- Holds the lower bearings of the upright ball screw that lifts a robot's fork.
- Datum: screw axis, at the top of a 12 mm aluminium foot plate with a 50 mm bore.
- Under the plate is a 64 mm square motor mount, also bored 50, with four M5 threads at ±24.75 mm.
- Bearing pair: 28 mm outside, 16 wide but up to 0.5 less. A shim under it, 27.8 outside, is picked from 0.1 to 0.8 mm.
- The pair's top belongs 6 mm above the datum. A flat cap there, held by the same M5 screws, must clamp the outer rings, so the pair stands 0.05 to 0.15 proud.
- A 21 mm locknut sits below the pair, from 10 to 18 mm under the datum; its socket comes from below.
- Thrust up to 2,100 N, up or down.
- 40 a year.

This part puts three things on one axis: bearings, foot plate and motor mount. I turn it from C45, so that bore and spigot run true and the steel grows with the bearing rings as they warm.

The 50 mm spigot is 15 mm long. It passes the 12 mm plate and enters the motor mount by 3. The flange above is milled to the mount's 64 mm square and drilled for the four M5 screws.

The bearing bore is 16.1 mm deep. A full-width pair on a 0.2 shim stands 0.1 proud, and a narrower pair gets a thicker shim.

Below, a 24 mm throat lets the locknut through, and a 34 mm recess gives its socket room. That leaves a ledge 2.3 mm thick under the rings. At 2,100 N its shear is 2,100 / (π x 28 x 2.3) = 10 MPa. The part is blackened.

The part in build123d (millimetres):

```python
"""Bearing seat."""

from math import sqrt
from build123d import *

SPIGOT = 50
SERVO_PCD = 70
SERVO_HOLES = [(a * SERVO_PCD / sqrt(8), b * SERVO_PCD / sqrt(8)) for a in (-1, 1) for b in (-1, 1)]
LANTERN = 64
FIXED_BEARING = (12, 28, 8)
SEAT_FLANGE = 6
SEAT_FLANGE_D = 84
SEAT_SPIGOT = 15
SEAT_THROAT = 24
SOCKET_ROOM = (34, 2.5)
SHIM, PAIR_PROUD = (22, 27.8, 0.2), 0.1  # the shim is picked so that the pair stands 0.05 to 0.15 out of its seat
CLEAR = {3: 3.4, 4: 4.5, 5: 5.5, 6: 6.6, 8: 9}
UP = (0, 0, 1)
ON_BASE = (Align.CENTER, Align.CENTER, Align.MIN)
CUT = Mode.SUBTRACT


def aim(point, way, x_dir=None):
    """A place whose z points along way."""
    return Location(Plane(point, x_dir or ((0, 1, 0) if abs(way[0]) > 0.9 else (1, 0, 0)), way))


def at_z(points, z):
    return [(x, y, z) for x, y in points]


def block(xs, ys, zs, mode=Mode.ADD):
    with Locations((sum(xs) / 2, sum(ys) / 2, sum(zs) / 2)):
        Box(*(abs(b - a) for a, b in (xs, ys, zs)), mode=mode)


def boss(points, way, d, height, mode=Mode.ADD):
    with Locations(*[aim(p, way) for p in points]):
        Cylinder(d / 2, height, align=ON_BASE, mode=mode)


def drill(points, way, d, depth):
    boss(points, way, d, depth, CUT)


def profile(points, plane=Plane.XY):
    """A closed sketch through corners (u, v) or (u, v, radius)."""
    with BuildSketch() as s:
        with BuildLine():
            Polyline(*[p[:2] for p in points], close=True)
        make_face()
        for u, v, r in (p for p in points if len(p) == 3):
            fillet(s.vertices().sort_by_distance((u, v, 0))[0], r)
    face = s.sketch.face()
    return plane * (face if face.normal_at().Z > 0 else -face)


def turned(points, mode=Mode.ADD):
    """Revolves an outline of (diameter, z) about z."""
    revolve(profile([(d / 2, *rest) for d, *rest in points], Plane.XZ), Axis.Z, mode=mode)


SPIGOT_FIT = SPIGOT - 0.03
SEAT_TOP, SEAT_FLOOR = SEAT_FLANGE - PAIR_PROUD, SEAT_FLANGE - 2 * FIXED_BEARING[2] - SHIM[2]  # the pair stands proud, so that the cap clamps the outer rings
SEAT_OUTSIDE = [(SPIGOT_FIT - 1, -SEAT_SPIGOT), (SPIGOT_FIT, 0.5 - SEAT_SPIGOT), (SPIGOT_FIT, 0), (SEAT_FLANGE_D, 0), (SEAT_FLANGE_D, SEAT_TOP)]
SEAT_INSIDE = [(FIXED_BEARING[1] + 1, SEAT_TOP), (FIXED_BEARING[1], SEAT_TOP - 0.5), (FIXED_BEARING[1], SEAT_FLOOR), (SEAT_THROAT, SEAT_FLOOR), (SEAT_THROAT, -SEAT_SPIGOT)]

with BuildPart() as p:
    turned(SEAT_OUTSIDE + SEAT_INSIDE)
    drill([(0, 0, -SEAT_SPIGOT)], UP, *SOCKET_ROOM)  # lets a socket onto the locknut
    block((-LANTERN / 2, LANTERN / 2), (-LANTERN / 2, LANTERN / 2), (-SEAT_SPIGOT, SEAT_TOP), Mode.INTERSECT)
    drill(at_z(SERVO_HOLES, 0), UP, CLEAR[5], SEAT_FLANGE)

result = p.part
```
